- Turns a potentiometer with a servo's output gear, without slip or play; any slack shows up as angle error.
- Sits in a brass pocket, Ø8.2 and 2.1 deep. The pocket wall has a round notch, Ø2.4, centred 3.5 mm from the axis.
- A ball bearing closes the pocket's mouth after fitting.
- The potentiometer's shaft is Ø3 with two flats 2.0 apart, which run 2.1 back from its end. It enters from the mouth during assembly and ends 0.25 short of the pocket's floor.
- Torque: only the potentiometer's friction.
- Temperature: from a cold room to about 80 °C inside.
- Quantity: 50,000 a year.

Slack has to be zero at both joints while the load is tiny, which suits a springy plastic. Acetal slides well, and a mould forms the whole shape in one shot.

The slot is 1.92 mm wide for flats 2.0 apart. Behind each side a window leaves a jaw 0.8 mm thick, which springs open 0.04 mm and keeps its grip on the flat. The slot's mouth is chamfered to guide the shaft in.

Outside, the disc is 0.09 mm larger than its pocket. A press fit in plastic relaxes with time and loosens in the cold, so a round key on the rim fills the notch and carries the torque if that happens. A flat opposite the key, 0.6 mm inside the pocket's wall, leaves room for the gate's stub. At 1.8 mm thick it stays clear of the bearing.

CAD program (CadQuery, mm):

```python
"""Coupling. Its lower face, at z = 0, looks to the pocket's mouth; its upper face meets the pocket's floor."""

import cadquery as cq

LEAD_IN = 0.3
POCKET_D = 8.2
COUPLING_T = 1.8
COUPLING_PRESS, GATE_FLAT = 0.09, 0.6  # the flat leaves room for the gate's stub
KEY_D, KEY_X = 2.4, -3.5  # a round key on the coupling's rim lies in a notch of the pocket's wall
JAW_L, JAW_T, JAW_GRIP, JAW_WINDOW = 5.2, 0.8, 0.08, (4.6, 1)  # its jaws spring onto the potentiometer's flats
POT_FLATS = 2


key = (
    cq.Workplane("XY")
    .center(KEY_X, 0)
    .circle((KEY_D + COUPLING_PRESS) / 2)
    .extrude(COUPLING_T)
    .edges(">Z")
    .chamfer(LEAD_IN)
)
gate_flat = (
    cq.Workplane("XY")
    .box(POCKET_D, POCKET_D, COUPLING_T, centered=(False, True, False))
    .translate((POCKET_D / 2 - GATE_FLAT, 0, 0))
)
jaws = (
    cq.Workplane("XY")
    .rect(JAW_L, POT_FLATS - JAW_GRIP)
    .extrude(COUPLING_T)
    .edges("|Z")
    .fillet(LEAD_IN)
)
windows = (
    cq.Workplane("XY")
    .rarray(1, POT_FLATS - JAW_GRIP + 2 * JAW_T + JAW_WINDOW[1], 1, 2)
    .slot2D(*JAW_WINDOW)
    .extrude(COUPLING_T)
)

coupling = (
    cq.Workplane("XY")
    .circle((POCKET_D + COUPLING_PRESS) / 2)
    .extrude(COUPLING_T)
    .edges(">Z")
    .chamfer(LEAD_IN)
    .union(key)
    .cut(gate_flat)
    .cut(jaws)
)
jaw_mouth = coupling.faces("<Z").val().innerWires()[0].Edges()
coupling = coupling.newObject(jaw_mouth).chamfer(JAW_T / 3).cut(windows)

result = coupling
```
